- Turns six cams under a row of animated figures: 60 rpm, about 0.1 N m before friction, 2 million turns a year.
- Datum: left end. Angles start at horizontal rearward; upward is positive.
- Three sintered bushes, bore 6 mm, at 19–25, 279–285 and 397.5–403.5 mm.
- Cam hubs, bore 6 mm, each with one M3 cone-point screw at: 37.5 mm, 0°; 82.3 mm, 57.4°; 189.5 mm, 180°; 234.3 mm, −87.2°; 341.5 mm, 0°; 386.3 mm, −111.2°.
- A locating collar with the same screw at 28.7 mm, any angle. Two more collars, with flat-ended screws at 275.3 and 393.8 mm, are pushed against their bushes.
- A belt pulley with a flat-ended M3 screw at 5.5 mm; the belt pulls 38 N at 14 mm.
- The cams at 0° and 180° are pressed down with up to 8 N each, the other three sideways with about 2 N.
- Joiners fit the cams and must not have to measure or time them.
- 60 a year.

Everything slides onto one diameter, so the shaft starts as bright C45 bar, cut to 406 mm and ground to 5.95 mm. That runs freely in 6 mm bushes, and 0.3 mm chamfers lead it in.

Timing is drilled into it. Seven dimples, 1.5 mm wide and countersunk to 2.5 mm, take the cone points. Each screw then pulls its hub to the right place and angle, with nothing to measure. A drill jig sets all seven.

The pulley only needs grip, so it gets a flat, 10 mm long and 0.4 mm deep, at the left end.

The stiffness holds. Over the longest span, 260 mm, 8 N in the middle bends the shaft by 8 × 260³ / (48 × 205,000 × 61.5) = 0.23 mm, little beside a cam's lift. The belt, 8 mm from the middle of its bush, makes 38 × 8 = 304 N mm, or 15 MPa.

The part in build123d (millimetres):

```python
"""Rear camshaft. The finished shaft stands on its left end, at z = 0; +y is rearward and -x is up."""

import math
from build123d import *

UP = (Align.CENTER, Align.CENTER, Align.MIN)
X = Vector(1, 0, 0)
Z = Vector(0, 0, 1)
BOTH = (-1, 1)


def sin(degrees):
    return math.sin(math.radians(degrees))


def cos(degrees):
    return math.cos(math.radians(degrees))


def aim(point, way, across=None):
    """A frame at point whose z runs along way; for a screw, way points from the tip to the head."""
    return Location(Plane(origin=point, z_dir=way, x_dir=across))


def seen(place, frames):
    """Frames as the piece at place sees them."""
    return [place.inverse() * frame for frame in frames]


DECK_T = 9
FLOOR_TOP = 464
TIER_RISE = 75
FLOOR_UNDER, TIER_TOP = FLOOR_TOP - DECK_T, FLOOR_TOP + TIER_RISE
SEAT_PITCH, FRONT_Y, REAR_Y = 152, -84, 125
SEATS = [Pos(s * SEAT_PITCH / 2, FRONT_Y, FLOOR_TOP) for s in BOTH] + [Pos(k * SEAT_PITCH, REAR_Y, TIER_TOP) for k in (-1, 0, 1)]
GUITARIST, SHAKER, WINDS = SEATS[0], SEATS[1], SEATS[2:]
HEAD_TURNS = (-6, 6, 10, 0, -8)
WIRE_D = 3
FLAT_L = 10
NECK_Y = -6.5
ROD_X = 9
ROD_Y = -17.5
GUIDE_T = 2
GUIDE_GAP = 5
GUIDE_UNDER = FLOOR_UNDER - GUIDE_GAP - GUIDE_T
SHAFT_Z = 400
SHAFT_D = 5.95
SHAFT_LEFT = -205
SHAFT_RIGHTS = (141, 201)
SHAFT_FLAT = SHAFT_D / 2 - 0.4  # from the axis, under each pulley's set screw
SHAFT_YS = (FRONT_Y + ROD_Y, REAR_Y + ROD_Y)
CAM_T = 6
ARM_CAM_R = 16.5
BEAT_LIFT = 3.5
HEAD_CAM_T, HEAD_CAM_R, HEAD_THROW = 8, 15.5, 8
BEAT_A, BEAT_B = ARM_CAM_R + BEAT_LIFT, ARM_CAM_R - BEAT_LIFT
BEAT_PHASE = math.degrees(math.asin(math.sqrt((ARM_CAM_R**2 - BEAT_B**2) / (BEAT_A**2 - BEAT_B**2))))  # the oval at half lift
HUB_D = 14
HUB_L = 7
HEAD_CAM_X = 21.8
DIMPLE = (1.5, 2.5)  # drill and countersink: a cone-point screw in it sets each cam's place and phase
LEVER_L = 24
FINGER_MID = ROD_Y + HEAD_CAM_R + WIRE_D / 2 - NECK_Y  # from the neck, at half throw
LEVER_ENDS = [math.degrees(math.asin((FINGER_MID + s * HEAD_THROW) / LEVER_L)) for s in BOTH]
LEVER_TURN = sum(LEVER_ENDS) / 2  # with the head straight ahead
HEAD_PHASES = [s * math.degrees(math.acos((LEVER_L * sin(LEVER_TURN + turn) - FINGER_MID) / HEAD_THROW)) for s, turn in zip((1, -1, 1, -1, -1), HEAD_TURNS)]
BRACKET_T = 2
CROSS_BRACKET_X = -182
MOTOR_BRACKET_X = 118
BEARING_XS = [[(CROSS_BRACKET_X, -1), (0, 1), (MOTOR_BRACKET_X, 1)], [(CROSS_BRACKET_X, -1), (76, 1), (194.5, 1)]]  # each bearing's place, and the way its foot points
BEARING_BUSH = (6, 10, 6, 14, 2)  # bore, outside, length, flange, its thickness
PULLEY_W = 9
PULLEY_HUB = (16, 8)
MOTOR_BELT_X = 135


def below(seat, x, y, z):
    """The place under a figure's x, y at the height z above the floor."""
    return Pos(seat.position.X + x, seat.position.Y + y, z)


def on_shaft(seat, x, turn, hub, t=CAM_T):
    """A cam under a figure: its x points turn degrees up from the rear, its z toward the hub."""
    return below(seat, x, ROD_Y, SHAFT_Z) * aim((0, 0, 0), hub * X, (0, cos(turn), sin(turn))) * Pos(0, 0, t / 2)


RODS = [(GUITARIST, -ROD_X), (SHAKER, -ROD_X), (SHAKER, ROD_X), *[(seat, -ROD_X) for seat in WINDS]]
BEAT_CAMS = [on_shaft(seat, x, turn, -1) for (seat, x), turn in zip(RODS, (BEAT_PHASE, BEAT_PHASE, -BEAT_PHASE))]
ARM_CAMS = [on_shaft(seat, x, turn, -1) for (seat, x), turn in zip(RODS[3:], (0, 180, 0))]
HEAD_CAMS = [on_shaft(seat, HEAD_CAM_X, turn, 1, HEAD_CAM_T) for seat, turn in zip(SEATS, HEAD_PHASES)]
CAMS = BEAT_CAMS + HEAD_CAMS + ARM_CAMS
BRACKETS = [Pos(x, y, GUIDE_UNDER) * Rot(0, 0, 90 - 90 * s) for y, row in zip(SHAFT_YS, BEARING_XS) for x, s in row]
BEARINGS = [bracket * aim((0, 0, SHAFT_Z - GUIDE_UNDER), -X) for bracket in BRACKETS]
BEARINGS[2] = BRACKETS[2] * aim((BRACKET_T, 0, SHAFT_Z - GUIDE_UNDER), X)  # its flange faces the large pulley's hub
COLLARED = (0, 1, 3, 4, 5)  # a collar keeps each of these bushes in its bracket, and the large pulley the other one
SHAFT_COLLARS = [BEARINGS[k] * Pos(0, 0, BEARING_BUSH[4] + 0.2) for k in COLLARED]
DIMPLED = [*CAMS, SHAFT_COLLARS[0], SHAFT_COLLARS[2]]  # the first collar of each shaft places it, and the others are set to their bushes
SHAFTS = [aim((SHAFT_LEFT, y, SHAFT_Z), X, -Z) for y in SHAFT_YS]
HUB_SCREW = aim((HUB_D / 2, 0, HUB_L / 2), X)


def flatted_shaft(length, flats):
    """A shaft with a flat toward +x, from each of these heights."""
    with BuildPart() as shaft:
        Cylinder(SHAFT_D / 2, length, align=UP)
        chamfer(shaft.edges().filter_by(GeomType.CIRCLE), 0.3)
        with Locations(*[(SHAFT_FLAT, 0, z) for z in flats]):
            Box(1, SHAFT_D, FLAT_L, align=(Align.MIN, Align.CENTER, Align.MIN), mode=Mode.SUBTRACT)
    return shaft.part


SHAFT_LS = [right - SHAFT_LEFT for right in SHAFT_RIGHTS]
SHAFT_FLATS = [(0, MOTOR_BELT_X - PULLEY_W / 2 - PULLEY_HUB[1] - SHAFT_LEFT), (0,)]


def dimples(row):
    return seen(SHAFTS[row], [hub * HUB_SCREW * Pos(0, 0, (SHAFT_D - HUB_D) / 2) for hub in DIMPLED if abs(hub.position.Y - SHAFT_YS[row]) < 1])


row = 1

with BuildPart() as shaft:
    add(flatted_shaft(SHAFT_LS[row], SHAFT_FLATS[row]))
    with Locations(*dimples(row)):
        CounterSinkHole(DIMPLE[0] / 2, DIMPLE[1] / 2, DIMPLE[0], 90)

result = shaft.part
```
